Plugs on the side of a control cabinet must sit sunk so that passing crates do not hit their flanges; the cabinet's 1.5 mm wall has an opening 128 wide and 275 high, and the plugs' mounting face lies 20 mm inside the wall's outer face. From the opening's lower left corner, seen from outside, across and up in mm, a power connector needs 30 x 84 at (85, 163) with M4 screws 110 apart upright, three round connectors need 18 holes at (98, 59), (98, 21) and (25, 113) with M3 screws 34 apart level, and a service socket needs 9 x 18 at (62, 25) with M3 screws 25 apart upright. The cabinet's inside is free to 40 mm behind the wall's outer face, drips are likely, and ten are needed a year.

A sunk face with sides is a shallow tray, and folding one from sheet suits ten a year. I use 1.5 mm DC01, the wall's own gauge, so both heat alike when the tray is welded in.

Four flanges rise from the face to the back of the wall, with their inner faces flush with the opening. They stiffen the face against the pull of plugging and unplugging, so it needs no thicker sheet. The whole tray ends 21.5 mm behind the wall's outer face and leaves the rest of the depth for leads.

The flanges stop 0.5 mm short of the corners so that they fold without touching, and 2 mm short where two bends meet, so that the sheet doesn't tear there. That leaves four slots of 0.7 mm, each with a relief hole 2.8 mm across at the face, which have to be closed when the tray is welded, or drips get in. Weld fills both slots and holes. Flanges that stop 4 mm short over their whole height would leave slots 5.7 mm across, nearly four times the sheet's thickness, and a weld won't bridge those.

All cutouts are lasered in the flat blank, so the connectors line up. The screw holes are plain, 4.5 and 3.4 mm, because the connectors have their own threads.

The model, in build123d:

```python
"""Socket panel, placed as in the cabinet: x points out through the wall, whose outer face is at x = 205, and z is up.
Seen from outside, the opening's lower left corner is at y = 220, z = 565."""

import math
from build123d import *

CLEAR = {2: 2.4, 2.5: 2.9, 3: 3.4, 4: 4.5, 5: 5.5, 6: 6.6, 8: 9, 12: 13.5}  # ISO 273 clearance holes
CABINET_X = 205
CABINET_T = 1.5
RECESS_Y, RECESS_Z, RECESS_DEPTH = (220, 348), (565, 840), 20
PANEL_X = CABINET_X - RECESS_DEPTH
MAIN_PLUG_AT, ROUND_PLUGS, ROUND_PLUG_SCREWS = (305, 728), [(318, 624), (318, 586), (245, 678)], 17
SERVICE_AT, SERVICE_SCREWS, SERVICE_SHELL = (282, 590), 25, (9, 18)  # a 9-pole D-sub
CORNER_GAP, CORNER_RELIEF = 0.5, 2  # how far the flanges stop short of the corners, and how far at the bends; weld closes both
CUT = Mode.SUBTRACT
ORIGIN = ((0, 0),)
ALONG_Y = Plane.XZ  # its z is -y


def rod(d, z, at=ORIGIN, on=Plane.XY, mode=Mode.ADD):
    with Locations(on), Locations(*[(u, v, sum(z) / 2) for u, v in at]):
        Cylinder(d / 2, abs(z[1] - z[0]), mode=mode)


def holes(d, z, at=ORIGIN, on=Plane.XY):
    rod(d, z, at, on, CUT)


def both(half):
    return (-half, half)


def outline(points, on=Plane.XY):
    """A face through the corners (u, v), or (u, v, radius)."""
    runs = []
    for k, (u, v, *radius) in enumerate(points):
        p = Vector(u, v)
        if not radius or not radius[0]:
            runs.append((p,))
            continue
        a, b = ((Vector(*points[i % len(points)][:2]) - p).normalized() for i in (k - 1, k + 1))
        half = math.radians(a.get_angle(b)) / 2
        reach = radius[0] / math.tan(half)
        runs.append((p + a * reach, p + (a + b).normalized() * (radius[0] / math.sin(half) - radius[0]), p + b * reach))
    edges = []
    for run, after in zip(runs, runs[1:] + runs[:1]):
        edges += [Edge.make_three_point_arc(*run)] if len(run) > 1 else []
        edges += [Edge.make_line(run[-1], after[0])] if (run[-1] - after[0]).length > 1e-6 else []
    return on * Face(Wire(edges))


def rectangle(u, v, radius=0, on=Plane.XY):
    return outline([(u[0], v[0], radius), (u[1], v[0], radius), (u[1], v[1], radius), (u[0], v[1], radius)], on)


def prism(points, z, on=Plane.XY, mode=Mode.ADD):
    extrude(outline(points, on.offset(z[0])), z[1] - z[0], dir=on.z_dir, mode=mode)


def slab(u, v, z, radius, on=Plane.XY, mode=Mode.ADD):
    extrude(rectangle(u, v, radius, on.offset(z[0])), z[1] - z[0], dir=on.z_dir, mode=mode)


def folded(line, t, r, z, on):
    """Sheet of thickness t, to the left of the line, with square bends of inside radius r."""
    ways = [(Vector(*b) - Vector(*a)).normalized() for a, b in zip(line, line[1:])]
    lefts = [Vector(-w.Y, w.X) * t for w in ways]
    near, far = [], []
    for k, p in enumerate(line):
        turn = ways[k - 1].cross(ways[k]).Z if 0 < k < len(ways) else 0
        q = Vector(*p) + (lefts[k - 1] + lefts[k] if turn else lefts[min(k, len(ways) - 1)])
        near.append((*p, turn and r + t * (turn > 0)))
        far.append((q.X, q.Y, turn and r + t * (turn < 0)))
    prism(near + far[::-1], z, on)


def along_y(y):
    return (-y[1], -y[0])


INSIDE_X = CABINET_X - CABINET_T
MAIN_PLUG_SCREWS = [(MAIN_PLUG_AT[0], MAIN_PLUG_AT[1] + z) for z in both(55)]
PANEL_SCREWS = [(y + v, z) for y, z in ROUND_PLUGS for v in both(ROUND_PLUG_SCREWS)] + [(SERVICE_AT[0], SERVICE_AT[1] + z) for z in both(SERVICE_SCREWS / 2)]

t, x = CABINET_T, PANEL_X - CABINET_T
(y0, y1), (z0, z1) = RECESS_Y, RECESS_Z
with BuildPart() as panel:
    folded([(INSIDE_X, y1 + t), (x, y1 + t), (x, y0 - t), (INSIDE_X, y0 - t)], t, t, (z0 + CORNER_RELIEF, z1 - CORNER_RELIEF), Plane.XY)
    folded([(INSIDE_X, z1 + t), (x, z1 + t), (x, z0 - t), (INSIDE_X, z0 - t)], t, t, along_y((y0 + CORNER_RELIEF, y1 - CORNER_RELIEF)), ALONG_Y)
    above_bends = (PANEL_X + CORNER_RELIEF, INSIDE_X)  # here the flanges run on toward the corners
    for y in (y0 - t, y1):
        slab((y, y + t), (z0 + CORNER_GAP, z1 - CORNER_GAP), above_bends, 0, Plane.YZ)
    for z in (z0 - t, z1):
        slab((y0 + CORNER_GAP, y1 - CORNER_GAP), (z, z + t), above_bends, 0, Plane.YZ)
    slab((MAIN_PLUG_AT[0] - 15, MAIN_PLUG_AT[0] + 15), (MAIN_PLUG_AT[1] - 42, MAIN_PLUG_AT[1] + 42), (x, PANEL_X), 3, Plane.YZ, CUT)
    holes(CLEAR[4], (x, PANEL_X), MAIN_PLUG_SCREWS, Plane.YZ)
    holes(18, (x, PANEL_X), ROUND_PLUGS, Plane.YZ)
    slab(*([at + v for v in both(size / 2)] for at, size in zip(SERVICE_AT, SERVICE_SHELL)), (x, PANEL_X), 2, Plane.YZ, CUT)
    holes(CLEAR[3], (x, PANEL_X), PANEL_SCREWS, Plane.YZ)

result = panel.part
```
